- An insulating insert in a data jack's cast housing: it steadies eight wire blades, guides the wire cap and holds the board forward.
- Datum: middle of the jack's face; y rearward, z up, mm.
- Housing: bore 15.0 square, open at y 22.5. Side windows y 15.6 to 18.0, 3.1 high at z ±5.75.
- Panel latch: its peg, 4.0 wide, lies in a notch in the housing's rear edge, z 7.55 to 8.5. The block must shut it in.
- Board: rear face at y 15.6.
- Blades: 0.4 x 2.4, at x ±4.4, z 3.3, 0.4, -2.5 and -5.4, reaching y 22.6.
- Cap: 11.8 x 14.3, front at y 19.4 when home, stopped at y 23.6. Its two sprung catches, 3.0 wide at z ±6.15, must hold it 2.2 short of home, with their barbs then at y 19.7. Its back starts at y 23.0 when home and is notched for the block's guides, 5.5 wide above and 3.9 below. A reversed cap must not seat.
- Pulling the cap out loads the block with up to 96 N.
- Screen springs: one at each side, with a fork 2.0 wide from y 20.3 rearward.
- V-0; 500,000 a year.

The block insulates, snaps in and guides, so I mould it in V-0 polycarbonate, with its openings along the plug's axis.

It is a cup. A frame of 14.5 x 16.6 mm stands behind the housing and shuts in the latch's peg, and a floor 1.2 mm thick has a funnelled pocket for each blade. Skirts reach forward to the board and hold it in place.

Four arms, 1.05 mm thick, snap into the housing's windows. Each bends about 0.45 mm over 4.75 mm, or 3%, which polycarbonate takes in a single fitting. Ribs 1.1 mm high beside the cap stiffen the frame against the 96 N pull.

Two guides end at y 19.7, where the cap's catches click. One is about 5 mm wide and the other 3.5 mm, so a reversed cap stops 0.6 mm short of home. A small rib on each side sits in the fork of a screen spring, and notches in the frame let the fingers pass.

The part in CadQuery (millimetres):

```python
"""Terminal block. A cup in the housing's bore. Its skirts and arms stand between the trimmed wire ends and the metal,
except at a 1.0 gap beside half of each top wire's end: trim these flush with the cap."""

from math import radians, tan
import cadquery as cq

DRAFT, PLAY, CATCH_PLAY = 0.6, 0.05, 0.2
COLLAR_END = 22.5
WINDOW_Y = (15.6, 18.0)
WINDOW_Z = 5.75
LEAF_GAP = 2.0
LEAF_FORK = 20.3
SNAP_LEAN = 0.1
SNAP_RAMP = 0.9
BOARD_T = 1.6
BOARD_Y = 14.0
ROW_X = 4.4
ROW_Z = -1.05
ROW_PITCH = 2.9
IDC_T = 0.4
IDC_W = 2.4
BLOCK_W, BLOCK_H, BLOCK_T, BLOCK_RIB, BLOCK_ARM_T, BLOCK_ARM_H = 14.5, 16.6, 1.05, 1.1, 1.05, 2.9
BLOCK_LUG_X, BLOCK_LUG_H = 7.9, 2.7
SKIRT_X, SKIRT_H, FLOOR_W, FLOOR_Y, FLOOR_Z = (5.6, 6.95), 6.6, 11.5, (18.1, 19.3), (-7.15, 5.4)
GUIDE_Y, GUIDE_Z, GUIDES = 19.7, (6.3, 7.4), ((1, 5.2), (-1, 3.6))  # unequal widths key the cap
CAP_W = 11.8
CAP_H = 14.3
CAP_PLAY = 0.1
CATCH_W = 3.0
CATCH_T = 1.15
SLOPE = tan(radians(DRAFT))
BOARD_BACK = BOARD_Y + BOARD_T
BLOCK_FRONT = COLLAR_END + PLAY
BLOCK_BACK = BLOCK_FRONT + BLOCK_T
CATCH_Z = GUIDE_Z[0] - CAP_PLAY - PLAY
WAYS = [ROW_Z + (1.5 - k) * ROW_PITCH for k in range(4)]


def forward(y):
    """The plane across the jack at y, to extrude toward the face."""
    return cq.Workplane("XZ", origin=(0, y, 0))


def rearward(y):
    """The plane across the jack at y, to extrude toward the cable."""
    return cq.Workplane(cq.Plane(origin=(0, y, 0), xDir=(-1, 0, 0), normal=(0, 1, 0)))


def snap_arms(x, thickness, z0, z1, root, tip, lug_x, lug_z, lug_h, catch):
    """Two arms that lean outward from root to tip, each with a ramped lug whose catch face looks rearward."""
    slim = (root - tip) * SLOPE
    arm = (
        forward(root)
        .center(x - thickness / 2, (z0 + z1) / 2)
        .rect(thickness, z1 - z0)
        .workplane(offset=root - tip)
        .center(SNAP_LEAN, 0)
        .rect(thickness, z1 - z0 - 2 * slim)
        .loft(ruled=True)
    )
    lug = (
        cq.Workplane("XY", origin=(0, 0, lug_z))
        .polyline([(x - 0.3, tip), (x + SNAP_LEAN, tip), (lug_x, tip + SNAP_RAMP), (lug_x, catch), (x - 0.3, catch)])
        .close()
        .extrude(lug_h / 2, both=True)
        .edges("|Z")
        .edges(cq.selectors.NearestToPointSelector((lug_x, tip + SNAP_RAMP, lug_z)))
        .fillet(0.5)
    )
    return arm.union(lug).mirror("YZ", union=True)


def cap_room():
    """The terminal block's hollow, in which the cap slides between two guides."""
    room = cq.Sketch().rect(CAP_W + 2 * CAP_PLAY, CAP_H + 2 * CAP_PLAY).vertices().fillet(0.3).reset()
    for hand, width in GUIDES:
        room = room.push([(0, hand * (GUIDE_Z[0] + 1))]).rect(width, 2, mode="s").reset()
    return forward(BLOCK_BACK).placeSketch(room).extrude(BLOCK_BACK - FLOOR_Y[1], taper=DRAFT)


side, tip, pocket = BLOCK_W / 2, WINDOW_Y[0] + 2 * PLAY, (IDC_T + 4 * PLAY, IDC_W + 2 * PLAY)

# frame, notched for the screen springs' fingers
notches = (
    rearward(BLOCK_FRONT)
    .pushPoints([(-side, 0), (side, 0)])
    .rect(2 * (side - SKIRT_X[1]), SKIRT_H)
    .extrude(BLOCK_T)
)
block = rearward(BLOCK_FRONT).rect(BLOCK_W, BLOCK_H).extrude(BLOCK_T).edges("|Y").fillet(0.6).cut(notches)

# ribs beside the cap, which lead the pull of eight wires from the skirts to the arms
rib_x = CAP_W / 2 + CAP_PLAY, SKIRT_X[1]
ribs = (
    rearward(BLOCK_BACK)
    .pushPoints([(hand * sum(rib_x) / 2, 0) for hand in (-1, 1)])
    .rect(rib_x[1] - rib_x[0], CAP_H)
    .extrude(BLOCK_RIB, taper=DRAFT)
)
block = block.union(ribs)

# skirts that hold the board on its step
skirts = (
    forward(BLOCK_FRONT)
    .pushPoints([(hand * sum(SKIRT_X) / 2, 0) for hand in (-1, 1)])
    .rect(SKIRT_X[1] - SKIRT_X[0], SKIRT_H)
    .extrude(BLOCK_FRONT - BOARD_BACK, taper=DRAFT)
)
block = block.union(skirts)

# a rib in each screen spring's fork
fork_ribs = (
    forward(BLOCK_BACK)
    .pushPoints([(0.3 - side, 0), (side - 0.3, 0)])
    .rect(0.7, LEAF_GAP - 2 * PLAY)
    .extrude(BLOCK_BACK - LEAF_FORK - 2 * PLAY)
)
block = block.union(fork_ribs)

# guides, behind whose ends the cap's catches click
for hand, width in GUIDES:
    guide = (
        forward(BLOCK_FRONT)
        .center(0, hand * (CATCH_Z + GUIDE_Z[1]) / 2)
        .rect(width - 2 * CAP_PLAY, GUIDE_Z[1] - CATCH_Z)
        .extrude(BLOCK_FRONT - GUIDE_Y, taper=DRAFT)
    )
    block = block.union(guide)

# floor, notched for the catches
catch_notches = (
    forward(FLOOR_Y[1])
    .pushPoints([(0, -CATCH_Z), (0, CATCH_Z)])
    .rect(CATCH_W + 1, 3 * CATCH_T)
    .extrude(FLOOR_Y[1] - FLOOR_Y[0])
)
floor = (
    forward(FLOOR_Y[1])
    .center(0, sum(FLOOR_Z) / 2)
    .rect(FLOOR_W, FLOOR_Z[1] - FLOOR_Z[0])
    .extrude(FLOOR_Y[1] - FLOOR_Y[0])
    .edges("|Y")
    .fillet(0.3)
    .cut(catch_notches)
)
block = block.union(floor)

for z in (-WINDOW_Z, WINDOW_Z):
    block = block.union(
        snap_arms(side, BLOCK_ARM_T, z - BLOCK_ARM_H / 2, z + BLOCK_ARM_H / 2, BLOCK_FRONT, tip, BLOCK_LUG_X, z, BLOCK_LUG_H, WINDOW_Y[1] - CATCH_PLAY)
    )
block = block.cut(cap_room())

# blade pockets, funnelled where the blades enter
half = [(pocket[0] / 2, FLOOR_Y[1]), (pocket[0] / 2, FLOOR_Y[0] + 0.6), (pocket[0], FLOOR_Y[0])]
blade = (
    cq.Workplane("XY")
    .polyline(half + [(-x, y) for x, y in reversed(half)])
    .close()
    .extrude(pocket[1] / 2, both=True)
)
for z in WAYS:
    for x in (-ROW_X, ROW_X):
        block = block.cut(blade.translate((x, 0, z)))

result = block
```
